Air valves for a lifting arm sit in an open sheet-metal cabinet behind its column. It needs a front that keeps dust off, yet lets someone lower the arm by hand when the air has failed.

Seen from the front, from the cabinet's middle:
- Cabinet: 290 mm wide, 370 mm high and 150 mm deep outside, 1.5 mm walls, all before it is painted
- Pilot holes of 3.2 mm in both side walls, 123 mm above and below the middle, 16 mm behind the front edge
- A pressure gauge, 41 mm in diameter, 95 mm right and 54 mm up, and a bleed valve, 98 mm right and 8 mm up, must be seen and reached with the front in place; both lie some 40 to 60 mm inside
- Hose fittings on the roof begin 47 mm behind the front edge
- Opened for every service; 60 a year

The front is a shallow tray that slips over the cabinet, so its overlap keeps dust out at the edges without a gasket. It is laser-cut from 1.5 mm DC01 and bent on the press brake, with open corners that need no welding, and then painted.

Outside it is 294.6 × 374.6 mm, which leaves 0.8 mm of play on each side of the cabinet. Bent and painted sheet needs that much: lid and cabinet may each be 0.5 mm off, and four coats of 0.08 mm take another 0.3 mm, which uses up 1.3 of the 1.6 mm across the lid. With only 0.2 mm on each side, the lid could come out 0.9 mm too tight to go on. The skirt is 32 mm deep. That covers the screw holes and ends well short of the fittings on the roof.

Two 5 mm holes in each side flange meet the cabinet's pilot holes and take tapping screws. They lie 19 mm behind the lid's face, so the bend's inside radius stays clear of the cabinet's edge.

One 80 mm hole, 95 mm right and 34 mm up, lies over both gauge and bleed valve. Fingers reach the valve while the gauge is in view, but some dust gets in. Its edge stays just over 12 mm from the lid's side, clear of the bend.

The model, in CadQuery:

```python
"""Cabinet lid, drawn lying on its face: z = 0 is the outside of the face, and z points into the cabinet. Seen from the front, x points right and y down."""

import cadquery as cq

CABINET_W = 290
CABINET_H = 370
CABINET_D = 150
SHEET, SHEET_R, LID_D, LID_GAP = 1.5, 1.5, 32, 0.8  # the gap, on each side, leaves room for bending tolerances and paint
LID_SCREWS, LID_SCREW_Z = 246, 134
HAND_HOLE = 80  # in the lid, over the lift's gauge and bleed valve
LIFT_BLOCK_X, LIFT_BLOCK_Y = 95, 34
SIDES = (-1, 1)


def tray(width, height, depth):
    """Sheet with four edges bent up; the sizes are outside, and the corners stay open."""
    bend = SHEET + SHEET_R
    pan = cq.Workplane("XY")
    for k, (across, along) in enumerate([(width, height), (height, width)] * 2):
        side = (
            cq.Workplane("XZ")
            .lineTo(across / 2 - bend, 0)
            .tangentArcPoint((bend, bend))
            .lineTo(across / 2, depth)
            .lineTo(across / 2 - SHEET, depth)
            .lineTo(across / 2 - SHEET, bend)
            .tangentArcPoint((-SHEET_R, -SHEET_R))
            .lineTo(0, SHEET)
            .close()
            .extrude(along / 2 - bend, both=True)
            .rotate((0, 0, 0), (0, 0, 1), 90 * k)
        )
        pan = side if k == 0 else pan.union(side)
    return pan


LID_W, LID_H = (size + 2 * (SHEET + LID_GAP) for size in (CABINET_W, CABINET_H))
LID_Z = CABINET_D + SHEET + SHEET_R


def make_cabinet_lid():
    screws = (
        cq.Workplane("YZ")
        .pushPoints([(s * LID_SCREWS / 2, LID_Z - LID_SCREW_Z) for s in SIDES])
        .circle(5 / 2)
        .extrude(LID_W, both=True)
    )
    hand_hole = (
        cq.Workplane("XY")
        .center(LIFT_BLOCK_X, -LIFT_BLOCK_Y)
        .circle(HAND_HOLE / 2)
        .extrude(LID_D, both=True)
    )
    return tray(LID_W, LID_H, LID_D).cut(screws).cut(hand_hole)


result = make_cabinet_lid()
```
